The back wall of a benchtop vacuum oven is a flat 304 stainless plate, 4.76 mm thick and 530.5 mm high, held by side walls 502 mm apart and by a roof and floor 521 mm apart. It needs an upright rib centred 90 mm to each side of its middle, so that stresses stay below 135 MPa when the atmosphere presses on it with 0.101 MPa at 250 °C. Each rib stands outside the vacuum between heater plates whose edges lie 60 and 120 mm from the wall's middle, at least 35 mm of the 76 mm lagging must remain over it, and 600 are needed a year.

Each rib carries a strip of wall about 183 mm wide, or 0.101 × 183 = 18.5 N/mm. Over 521 mm that bends it with 18.5 × 521² / 8 = 628 N·m.

I chose a channel with its open side welded to the wall, which then acts as the second flange. Together they offer about 7,350 mm³ at the outer face, so the stress there is 85 MPa. The two flanges also leave no free bay of wall wider than 136 mm, which sees 0.101 × 136² / (2 × 4.76²) = 41 MPa.

The 50 mm width leaves 5 mm to the heater on either side. The 38 mm height stays within the 41 mm that the lagging can spare. At 530.5 mm long, the rib reaches over the edges of roof and floor, which take its end loads.

It is laser-cut and folded from 3.04 mm stainless steel 304, with 4 mm inside radii. The same steel as the wall grows with it, so heating hardly strains the welds.

The part in OpenSCAD (millimetres):

```openscad
// Back stiffener. Stands between two of the back heaters.
// Drawn lying along x, with the middle of its back at the origin and its open side, which meets the wall, up.

$fn = 96;

T_CHANNEL = 3.04;  // the rib's sheet
CHANNEL_R = 4;
T_WALL = 4.76;
ROOM_H = 521;
OUT_Z = ROOM_H / 2 + T_WALL;
STIFFENER_W = 50;
STIFFENER_H = 38;
eps = 0.01;

// A rectangle that stands on the x axis, its two lower corners rounded.
module outline(width, height, r) {
    hull() {
        for (side = [-1, 1])
            translate([side * (width / 2 - r), r])
                circle(r);
        translate([-width / 2, r])
            square([width, height - r]);
    }
}

// The section of a folded U, its back on the x axis; r is the inside radius.
module channel(width, height, t, r) {
    difference() {
        outline(width, height, r + t);
        translate([0, t])
            outline(width - 2 * t, height - t + eps, r);
    }
}

module rib() {
    rotate([90, 0, 90])
        linear_extrude(height = 2 * OUT_Z, center = true)
            channel(STIFFENER_W, STIFFENER_H, T_CHANNEL, CHANNEL_R);
}

rib();
```
